Between the forearm and the thumb of a rehabilitation glove runs an elastic tether. It hangs on two M2.5 screws, 59 mm apart with the hand at rest, each crossing a fork whose cheeks are 5 mm apart. When the thumb swings across the palm the screws move up to 24 mm further apart. The tether also crosses the wrist, which adds up to some 20 mm when it is bent as far as it goes. The tether has to follow without pulling harder than about 10 N, and it guides nothing. The workshop needs 50 a year, for use indoors near the skin.

A stretch of 24 mm on 59 is two fifths, which calls for rubber. It is EPDM sheet 3 mm thick and of about 2 MPa, cut flat by laser, so no mould is needed. Natural rubber would stretch as far, but it can set off a latex allergy, and the tether lies where hands touch it. The designer of the glove's other rubber strip, over the index knuckle, is asked to make it of EPDM too. As long as that strip is of natural rubber, the wearer must be asked about the allergy before the glove is made, an allergic wearer must not be given that strip, and the glove must be marked as containing natural rubber. The sheet's thickness leaves 1 mm on each side between the cheeks, which keep the ends captive on their screws.

A solid strip 6.6 mm deep would have a section of 20 mm². At a modulus of about 2 MPa it would pull with some 16 N at a stretch of 24 mm. So it is opened into a truss: two chords 1.3 mm thick, joined by a zigzag of webs round ten triangular windows. The chords have 2 x 1.3 x 3 = 7.8 mm² and pull with about 6 N. With the wrist fully bent as well, the stretch is some 44 mm, or three quarters. Rubber softens as it is drawn out, to about 1.3 MPa over that stretch, so the chords then pull with 7.8 x 1.3 x 0.75 = 7.6 N, still under 10 N. The windows' corners are rounded at 0.2 mm.

The ends are round, with 2.6 mm eyes that leave 2 mm of rubber about each screw. The strip is slightly bowed, by up to about 4 mm.

CAD program (build123d, mm):

```python
"""Thumb truss."""

import math
from build123d import *

PIVOT_X = 8
PIVOT_Z = 15.5
TRUSS_T, TRUSS_H, TRUSS_WEB = 3, 6.6, 1.3  # EPDM sheet of about 2 MPa; natural rubber can set off a latex allergy
THUMB_BOW = ((0.3, 4.8, 60),)  # corners: share of the span, offset, radius
TRUSS_BAY, TRUSS_R = 5.2, 0.2
TRUSS_EYE_D = 2.6  # its screw passes through it, and the fork's cheeks keep it captive
CUFF_POST = Pos(-53, 0, 13.7) * Rot(0, -16, 0)
ARM_POST = Pos(-136, 0, 4.5) * Rot(0, 20, 0)


def corner(before, at, after, radius):
    """Start, middle and end of the arc that rounds a corner."""
    back, ahead = (before - at).normalized(), (after - at).normalized()
    half = math.radians(back.get_angle(ahead)) / 2
    return at + back * radius / math.tan(half), at + (back + ahead).normalized() * radius * (1 / math.sin(half) - 1), at + ahead * radius / math.tan(half)


def rounded(corners, closed=True):
    """A wire through corners (x, y, radius)."""
    points = [Vector(c[0], c[1]) for c in corners]
    arcs = [corner(points[i - 1], p, points[(i + 1) % len(points)], c[2]) if c[2] else (p, p, p) for i, (p, c) in enumerate(zip(points, corners))]
    edges = []
    for i, arc in enumerate(arcs):
        if corners[i][2]:
            edges.append(Edge.make_three_point_arc(*arc))
        if closed or i + 1 < len(arcs):
            edges.append(Edge.make_line(arc[2], arcs[(i + 1) % len(arcs)][0]))
    return Wire(edges)


def outline(corners, plane=Plane.XY):
    area = sum(a[0] * b[1] - a[1] * b[0] for a, b in zip(corners, [*corners[1:], corners[0]]))
    return plane * Face(rounded(corners if area > 0 else corners[::-1]))


def spot(place, x=0, y=0, z=0):
    return (place * Pos(x, y, z)).position


def spanning(a, b):
    """A place at a whose X points to b, both in the XZ plane, and their distance."""
    return Pos(a) * Rot(0, -math.degrees(math.atan2(b.Z - a.Z, b.X - a.X)), 0), (b - a).length


THUMB_TRUSS, THUMB_SPAN = spanning(spot(ARM_POST, PIVOT_X, 0, PIVOT_Z), spot(CUFF_POST, -PIVOT_X, 0, PIVOT_Z))


def truss_windows(span, length):
    """The triangles between a zigzag of webs, as corners (along, aside) of the line from eye to eye; they fill that length in its middle."""
    bays = round((length - TRUSS_H) / TRUSS_BAY)
    step, inside = (length - TRUSS_H + 2) / (bays + 1), TRUSS_H / 2 - TRUSS_WEB
    half = step - 0.9 - TRUSS_WEB / 2 * math.hypot(step, 2 * inside + TRUSS_WEB) / (2 * inside + TRUSS_WEB)
    middles = [((span - length + TRUSS_H) / 2 - 1 + (k + 1) * step, (-1) ** k) for k in range(bays)]
    return [((x - side * half, -side * inside), (x + side * half, -side * inside), (x, side * inside)) for x, side in middles]


def flat_truss(span, bow=(), webbed=None):
    """Two chords and their webs along a line, with an eye at each end."""
    line = rounded([(0, 0, 0), *[(share * span, y, r) for share, y, r in bow], (span, 0, 0)], closed=False)

    def on_line(distance, off):
        p, t = line.position_at(distance / line.length), line.tangent_at(distance / line.length)
        return p.X - t.Y * off, p.Y + t.X * off, TRUSS_R
    with BuildSketch() as flat:
        make_face(line.offset_2d(TRUSS_H / 2).edges())
        with Locations((0, 0), (span, 0)):
            Circle(TRUSS_EYE_D / 2, mode=Mode.SUBTRACT)
        for window in truss_windows(line.length, webbed or line.length):
            add(outline([on_line(*p) for p in window]), mode=Mode.SUBTRACT)
    return flat.sketch


flat = flat_truss(THUMB_SPAN, THUMB_BOW)
with BuildPart() as part:
    extrude(flat, TRUSS_T, dir=(0, 0, 1))

result = part.part
```
